A steel hub, 41 mm across with a rim 20 mm wide, has to turn a steel tube round it, bored to 47.5 mm, and this piece fills the space between them. It passes 3.5 Nm either way with a good reserve after years of use, gives way to a tube that is slightly oval or off centre, and drains static charge from tube to hub. The tube is pushed on along the axis, dry, over either end of the rim as datum, and the parts may reach 70 °C near gear grease. Production takes 50,000 a year.

Torque, give and static together point to rubber: a conductive grade of NBR, which stands grease, vulcanised straight onto the hub so that only the outer face can slip.

Moulded 48.8 mm across, the ring is squeezed by 0.65 mm of its 3.9 mm in the bore, 17 %. The gripping band is 14 mm long. With an assumed stiffness of 6.8 MPa and friction of 0.5, it holds 0.167 × 6.8 × 2,090 mm² × 0.5 × 23.75 mm, about 28 Nm. If the rubber relaxes to half, 14 Nm is still four times the need. Both figures want a test.

Both ends taper by 1 mm on radius over 2 mm, down to 46.8 mm, which is smaller than the bore, so the tube finds its way on. The rubber stops 1 mm short of each edge of the rim and leaves bare steel for the mould to close on.

The part in CadQuery (millimetres):

```python
"""Drive ring."""

import cadquery as cq

HUB_D = 41
HUB_RIM = 20
DRIVE_RING_D = 48.8
DRIVE_RING_LEAD = 3

r = DRIVE_RING_D / 2  # as moulded; the bored seat squeezes it by a sixth, for about 28 Nm when new and 14 when relaxed

# Half section, from (radius, z) corners.
result = (
    cq.Workplane("XZ")
    .polyline([
        (HUB_D / 2, 1),
        (r - 1, 1),
        (r, DRIVE_RING_LEAD),
        (r, HUB_RIM - DRIVE_RING_LEAD),
        (r - 1, HUB_RIM - 1),
        (HUB_D / 2, HUB_RIM - 1),
    ])
    .close()
    .revolve(360, (0, 0, 0), (0, 1, 0))
)
```
